The mechanism of a ratchet wrench is fitted from below and needs closing. This part does that, and it is also the lower bearing of the drive gear. At proof torque the gear pushes sideways on it with about 40 kN, which it must pass on to the head.

Take the gear's axis as origin, x towards the handle, and the inner face as zero depth.

- Gear journal: 27.85 mm, with an O-ring that runs in this part's bore and enters during assembly.
- Lever foot: 5.85 mm at x 33, reaching 4 mm deep, with an 11 mm clip round it down to 0.6 mm.
- Two M5 screws come through the head at x 19, y ±21.5, and reach 5.1 mm deep.
- Pockets to close: 41.4 mm diameter at the origin, 30 mm at x 17, and 28.8 mm at x 33.

The head's underside is 58 mm wide at the screws, and its seat will be cut to your outline. Road dirt and salt reach the outside; 6,000 a year.

Forty kilonewtons should not go through two M5 screws, so the cover's edge does the work: its milled rim fits the head's seat with 0.05 mm a side.

It is a flat 42CrMo4 plate, 6 mm thick, blanked from strip and hardened. A sheared edge is too rough to locate by, so the blank carries stock all round. Rim and bearings are then milled in one holding, which keeps them true to each other.

The outline is a rounded pear that covers all three pockets. It bulges at the screws to leave 3 mm of metal outside the M5 threads, which are tapped right through.

The gear runs in a 28 mm bore, with a 0.2 mm chamfer to lead the O-ring in. The lever's foot has a 6 mm blind hole, 4.5 mm deep, so 1.5 mm of steel still keeps dirt out. A 12 mm recess, 1.2 mm deep, clears the clip. The surface is blackened.

CAD program (CadQuery, mm):

```python
"""Cover."""

import math
import cadquery as cq

UNDER = -14
PIVOT_X = 33
SCREW_X = 19
SCREW_Y = 21.5
SCREW_D = 5
COVER_Z = -8
COVER_T = COVER_Z - UNDER
COVER_R = 26
COVER = [(0, 0, COVER_R), (SCREW_X, -20, 7), (PIVOT_X, 0, 16.5), (SCREW_X, 20, 7)]  # circles that its outline goes round
CLIP_ROOM, CLIP_DEPTH, FOOT_D, FOOT_DEPTH = 12, 1.2, 6, 4.5  # room for the lever's clip, bearing for its foot
JOURNAL_D, JOURNAL_LEAD = 28, 0.2
SCREWS = [(SCREW_X, SCREW_Y), (SCREW_X, -SCREW_Y)]


def polar(r, angle, x=0, y=0):
    return x + r * math.cos(math.radians(angle)), y + r * math.sin(math.radians(angle))


def tangents(circles):
    """The straight sides of the outline round circles (x, y, r), given anticlockwise."""
    sides = []
    for (x0, y0, r0), (x1, y1, r1) in zip(circles, circles[1:] + circles[:1]):
        normal = math.degrees(math.atan2(y1 - y0, x1 - x0) - math.acos((r0 - r1) / math.hypot(x1 - x0, y1 - y0)))
        sides.append((polar(r0, normal, x0, y0), polar(r1, normal, x1, y1)))
    return sides


def pear(circles):
    sides = tangents(circles)
    outline = cq.Workplane("XY").moveTo(*sides[0][0])
    for (_, b), (c, _) in zip(sides, sides[1:] + sides[:1]):
        outline = outline.lineTo(*b).tangentArcPoint(c, relative=False)
    return outline.close()


cover = (
    pear(COVER)
    .moveTo(0, 0)
    .circle(JOURNAL_D / 2)
    .pushPoints(SCREWS)
    .circle(SCREW_D / 2)
    .extrude(-COVER_T)
)
cover = (
    cover.faces(">Z")
    .edges("%CIRCLE")
    .filter(lambda edge: math.isclose(edge.radius(), JOURNAL_D / 2))
    .chamfer(JOURNAL_LEAD)
)
cover = cover.pushPoints([(PIVOT_X, 0)]).cboreHole(FOOT_D, CLIP_ROOM, CLIP_DEPTH, FOOT_DEPTH)

result = cover
```
